Datum: middle of a sliding base carriage, x along its travel, y across, z = 0 on top of its foot plate.
- Holds the moving end of a drag chain beside the carriage.
- Foot plate: a strip from y = −58 to −29.5, x = −72 to 78; M4 threads at x = −42 and 15, y = −42, and one for an earth lug at x = −20.
- Chain end: feet at height 4, bolted down at x = −110, y = −95 and −133; 68 mm wide about y = −114. The chain hangs from its pin at x = −182, height 21.5.
- A column shoe begins at y = −29. A sheet guide stands beyond y = −62, from x = −24 to 26. Other earth lugs start at x = 39.
- Load: about 1.2 kg of chain and cables, stopped at 31 m/s²: 37 N along x, 12 N down.
- 200 a year, indoors.

The chain sits diagonally off the foot plate, with a sheet guide in between. The bracket is therefore a flat dog-leg: a foot 28 mm wide on the strip, 1 mm short of the column shoe, and a head, 66 mm along the travel, under the chain's end. The outline is laser-cut from S235, so the odd shape costs nothing extra.

Sheet of 4 mm brings the chain's feet to the right height without packing. The diagonal leg between foot and head is 26 mm wide, and the weight hangs from the chain's pin, 126 mm away along the leg: 12 × 126/(26 × 4²/6) = 22 MPa. A stop adds 37 × 65/(4 × 26²/6) = 5 MPa in the sheet's plane and, as the pin lies 19.5 mm above the sheet's middle, 37 × 19.5 × cos 45°/(26 × 4²/6) = 7 MPa across it. S235 yields at 235 MPa, so strength is ample. The thickness also keeps the chain's end steady, since 2 mm sheet would bend eight times as far.

One lip, 18 mm high, is bent down along the outer edge and stiffens the head. Two M4 studs pressed into the head take nuts from above, so no one has to hold a screw from below. Zinc plating protects the steel.

CAD program (CadQuery, mm):

```python
"""X chain bracket."""

import cadquery as cq

CLEARANCE = {3: 3.4, 4: 4.5, 5: 5.5, 6: 6.6, 8: 9}
SHEET_CORNER = 3

END_PLATE = 15
CHAIN_Y, CHAIN_INNER, CHAIN_END = -114, 52, 167
END_LINK_HOLE, END_LINK_TAB = 72, 14
STUD = 4

T = 4
HEAD = (-145, -79)
EDGE = -152
LIP = 18
SCREWS = ((-42, -42), (15, -42))
EARTH = (-20, -42)
PLAN = ((-79, -77), (-60, -58), (25, -58), (25, -30), (-69, -30), (-91, -52), (-115, -52), (-145, -78))


def stud_spots():
    """Where an end link's two studs leave the sheet that it lies on."""
    x = END_LINK_HOLE - CHAIN_END - END_PLATE
    return [(x, CHAIN_Y + s * (CHAIN_INNER - END_LINK_TAB) / 2) for s in (1, -1)]


front, rear = HEAD

# The section of a bent sheet; the inside radius is one thickness.
section = (
    cq.Workplane("YZ")
    .workplane(offset=front)
    .moveTo(EDGE, T - LIP)
    .lineTo(EDGE, -T)
    .tangentArcPoint((EDGE + 2 * T, T), relative=False)
    .lineTo(CHAIN_Y, T)
    .lineTo(CHAIN_Y, 0)
    .lineTo(EDGE + 2 * T, 0)
    .tangentArcPoint((EDGE + T, -T), relative=False)
    .lineTo(EDGE + T, T - LIP)
    .close()
    .extrude(rear - front)
)
plan = cq.Workplane("XY").polyline([(front, CHAIN_Y), (rear, CHAIN_Y), *PLAN]).close().extrude(T)

# The square corners of lip and tail are rounded.
part = section.union(plan).edges("(|Y and <Z) or (|Z and >X)").fillet(SHEET_CORNER)

part = (
    part.faces(">Z").workplane(origin=(0, 0, 0))
    .pushPoints([*SCREWS, EARTH])
    .hole(CLEARANCE[4])
    .faces(">Z").workplane(origin=(0, 0, 0))
    .pushPoints(stud_spots())
    .hole(STUD)
)

result = part
```
